Each end of a robot's tub needs a bracket that carries the end shell and the bumper, 200 a year in all. Work from the tub's flat end wall, the ground and the centre line. The wall has M5 nuts at ±98 mm, 282 and 320 high, and at ±55, 199 high. The shell seats 89 mm ahead of the wall with M5 screws at ±49, 263 and 357 high. The bumper's top lies at 214 with M5 screws at ±19 and ±55, 67 mm ahead of the wall, and a moulding stub stands up from it at 70, in the middle. Driving into a wall pushes the bumper back with 300 N at a height of 201. Electronic boxes up to 104 mm wide and 30 deep sit on the wall behind, and at one end a lead with a 16 mm plug passes through at 310, centred. Road spray reaches it.

A knock should go straight back into the tub, so the bumper hangs under a level floor that runs from the shell's seat to the wall and turns down there. The push acts only 13 mm below that floor. Across the screw holes the floor keeps 116 x 2 mm of metal: 300 N is 1.3 MPa there, and its lever of 14 mm to the middle of the sheet adds at most 4,200 / 77 = 55 MPa of bending.

I use 2 mm DC01 steel, laser cut, folded, tumbled and powder coated. It is stiff for its thickness and cheap. Pressed-in M5 nuts hold the shell and bumper screws, because 2 mm is too thin for threads and a fitter can't reach behind.

The front face rises from the floor to 368, past the upper shell screws. At mid height two wings, 58 mm tall, fold back from it to feet on the wall. They stand 172 mm apart over their outsides, well clear of the boxes.

A 10 mm hole clears the bumper's stub. A 30 mm hole with a grommet passes the plug, and I cut it in every bracket so that one piece serves both ends.

The part in CadQuery (millimetres):

```python
"""End bracket. Two wings carry the shell; the floor leads a knock on the bumper straight into the chassis.

x runs from the centre line and z from the ground. y runs from the robot's middle: the tub's end wall lies at y = -305, and ahead of it is -y.
"""

import cadquery as cq

CLEAR = {1.6: 1.8, 2: 2.4, 2.5: 2.9, 3: 3.4, 4: 4.5, 5: 5.5, 6: 6.6, 8: 9.0}
CLINCH = {4: (5.4, 7.9), 5: (6.4, 8.7)}  # self-clinching nuts: hole and body
CHASSIS_L = 610
END_Y = CHASSIS_L / 2
END_BRACKET_W, END_BRACKET_T, END_BRACKET_Y, END_BRACKET_TOP, END_FACE_W = 172, 2, 394, 368, 152
END_FOOT_Z, END_FOOT_X = (272, 330), 112
END_SCREWS = [(s * x, z) for s in (-1, 1) for x, z in ((98, 282), (98, 320), (55, 199))]
BUMPER_SCREWS, BUMPER_GATE = [(x, -372) for x in (-55, -19, 19, 55)], (0, -375)
CHIN_Z = 214
PANEL_SCREWS = [(s * 49, z) for s in (-1, 1) for z in (263, 357)]
STRIP_Z = (288, 310, 332)
TAIL_HOLE = 30


def both_sides(half):
    """A symmetric outline from its right half."""
    return [*half, *((-u, v) for u, v in half[::-1] if u)]


def round_bends(sheet, r, middles):
    """Rounds the bend edges that have their middles at these points."""
    edges = [sheet.edges(cq.selectors.NearestToPointSelector(p)).val() for p in middles]
    return sheet.newObject(edges).fillet(r)


CLINCH_HOLE = CLINCH[5][0]
T = END_BRACKET_T
FOOT_BACK, FOOT_FRONT = -END_Y, -END_Y - T
FACE_FRONT, FACE_BACK = -END_BRACKET_Y, -END_BRACKET_Y + T
WING_OUT, WING_IN = END_BRACKET_W / 2, END_BRACKET_W / 2 - T

# face, floor and the flange below it
floor = (
    cq.Workplane("YZ")
    .polyline([
        (FACE_FRONT, END_BRACKET_TOP),
        (FACE_FRONT, CHIN_Z),
        (FOOT_FRONT, CHIN_Z),
        (FOOT_FRONT, CHIN_Z - 24),
        (FOOT_BACK, CHIN_Z - 24),
        (FOOT_BACK, CHIN_Z + T),
        (FACE_BACK, CHIN_Z + T),
        (FACE_BACK, END_BRACKET_TOP),
    ])
    .close()
    .extrude(END_FACE_W / 2, both=True)
)
floor = round_bends(floor, 2 * T, [(0, FACE_FRONT, CHIN_Z), (0, FOOT_BACK, CHIN_Z + T)])
floor = round_bends(floor, T, [(0, FACE_BACK, CHIN_Z + T), (0, FOOT_FRONT, CHIN_Z)])

# wings with their feet
wings = (
    cq.Workplane("XY", origin=(0, 0, END_FOOT_Z[0]))
    .polyline(
        both_sides([(END_FOOT_X, FOOT_FRONT), (WING_OUT, FOOT_FRONT), (WING_OUT, FACE_FRONT)])
        + both_sides([(END_FOOT_X, FOOT_BACK), (WING_IN, FOOT_BACK), (WING_IN, FACE_BACK)])[::-1]
    )
    .close()
    .extrude(END_FOOT_Z[1] - END_FOOT_Z[0])
)
middle = sum(END_FOOT_Z) / 2
wings = round_bends(wings, 2 * T, [(s * x, y, middle) for s in (-1, 1) for x, y in ((WING_OUT, FACE_FRONT), (WING_IN, FOOT_BACK))])
wings = round_bends(wings, T, [(s * x, y, middle) for s in (-1, 1) for x, y in ((WING_IN, FACE_BACK), (WING_OUT, FOOT_FRONT))])

bracket = floor.union(wings)

foot_plane = cq.Workplane("XZ", origin=(0, FOOT_BACK, 0))
face_plane = cq.Workplane("XZ", origin=(0, FACE_BACK, 0))
floor_plane = cq.Workplane("XY", origin=(0, 0, CHIN_Z))

bracket = bracket.copyWorkplane(foot_plane).pushPoints(END_SCREWS).circle(CLEAR[5] / 2).cutBlind(T)
bracket = bracket.copyWorkplane(face_plane).pushPoints(PANEL_SCREWS).circle(CLINCH_HOLE / 2).cutBlind(T)
bracket = bracket.copyWorkplane(floor_plane).pushPoints(BUMPER_SCREWS).circle(CLINCH_HOLE / 2).cutBlind(T)
bracket = bracket.copyWorkplane(floor_plane).pushPoints([BUMPER_GATE]).circle(10 / 2).cutBlind(T)  # clears the bumper's sprue
bracket = bracket.copyWorkplane(face_plane).pushPoints([(0, STRIP_Z[1])]).circle(TAIL_HOLE / 2).cutBlind(T)

result = bracket
```
